We need a bracket that carries a cable tray in front of a floor-mounted track beam. Datum: the beam's underside at its centre line. The beam is 500 mm wide, steel, with corners rounded by 30 mm, and its underside is 180 mm above the floor. The tray stands on two steel legs of 40 mm square tube, centred 430 and 670 mm in front of the datum, whose feet are level with the beam's underside. Tray, chain and cables put at most 500 N on one bracket, shared by both legs. At the tightest place, the beam's own supports leave a gap 95 mm wide along the track. People walk past the front end at ankle height. Indoors. 160 a year.

The bracket is a cantilever under the beam, with a flat top for both the beam and the legs. A channel with its back up gives that in one piece: 60 wide, 70 deep, 5 thick, sawn from S235 and welded.

The 60 mm back leaves 10 mm beside each 40 mm leg for a fillet weld, and passes the 95 mm gap. The arm is sawn 875 mm long, and is 869 mm long once its tip is ground. It touches the beam's flat underside for 370 mm, from 220 in front of the centre line to 150 behind it, which gives long welds.

Beyond the edge of that flat the legs stand 210 and 450 mm out, so the moment is 250 x (0.21 + 0.45) = 165 N m. The section modulus is about 11,000 mm³, which makes 15 MPa.

The front end is sawn at 45°, which takes away the lower corner. The cut alone leaves the back's tip as a sharp 45° edge, 180 mm above the floor where people walk. The cut edges are broken by 0.3 mm, which is too little for that tip. So the tip is ground back by 6 mm, past the slope, to a blunt face as thick as the back. Seen from above, this face is an arc of 40 mm radius from side to side, which sets its two corners back by 13.5 mm and opens them to 139°. Its top edge is rounded by 2 mm. Under the back, the arc leaves the inner edge of each side wall at 51° for 10 mm, so these two edges are rounded by 1 mm by hand. The face's other edges are broken by 0.3 mm by hand. The model leaves this handwork off. The back still reaches 29 mm past the front leg, which is room for the weld.

The model, in OpenSCAD:

```openscad
// Tray arm. Back up, at z = 0.

$fn = 180;

EDGE = 0.3;
BRACKET = [60, 70, 5];  // wide, high, wall
BRACKET_Y = [-725, 150];
TIP = [6, 40, 2];  // ground back by, radius seen from above, radius of the top edge
eps = 0.01;

// Extrudes a side view (y, z) to a width along x, centred.
module across(wide) {
    rotate([90, 0, 90])
        linear_extrude(height = wide, center = true)
            children();
}

// Side view of a length sawn square at the back and at 45 degrees at the tip,
// with both ends set back by inset.
module sawn(high, inset = 0) {
    tip = BRACKET_Y[0] + inset * sqrt(2);
    back = BRACKET_Y[1] - inset;
    polygon([[tip, 0], [tip + high, -high], [back, -high], [back, 0]]);
}

// The same side view, with the corners of its ends broken.
// The sharp tip stays, as it is ground off.
module sawn_broken(high) {
    tip = BRACKET_Y[0];
    back = BRACKET_Y[1];
    e = EDGE / sqrt(2);
    polygon([
        [tip, 0],
        [tip + high - e, -high + e],
        [tip + high + EDGE, -high],
        [back - EDGE, -high],
        [back, -high + EDGE],
        [back, -EDGE],
        [back - EDGE, 0]
    ]);
}

// One flat of the channel, with the edges of its sawn ends broken.
module flat(wide, high) {
    intersection() {
        across(wide + 2) sawn_broken(high);
        hull() {
            across(wide) sawn(high, EDGE);
            across(wide - 2 * EDGE) sawn(high);
        }
    }
}

module channel() {
    flat(BRACKET[0], BRACKET[2]);
    for (s = [-1, 1])
        translate([s * (BRACKET[0] - BRACKET[2]) / 2, 0, 0])
            flat(BRACKET[2], BRACKET[1]);
}

// Everything outside the rounded tip, with the radius of its top edge.
module grind() {
    r = TIP[1] - TIP[2];
    translate([0, BRACKET_Y[0] + TIP[0] + TIP[1], 0])
        rotate([0, 0, 180])
            rotate_extrude(angle = 180)
                polygon(concat(
                    [[TIP[1], -BRACKET[1] - eps]],
                    [for (a = [0 : 5 : 90])
                        [r + TIP[2] * cos(a), TIP[2] * (sin(a) - 1)]],
                    [[r, eps], [BRACKET[0], eps], [BRACKET[0], -BRACKET[1] - eps]]
                ));
}

difference() {
    channel();
    grind();  // ground off the sharp tip; the new face's other edges are broken by hand
}
```
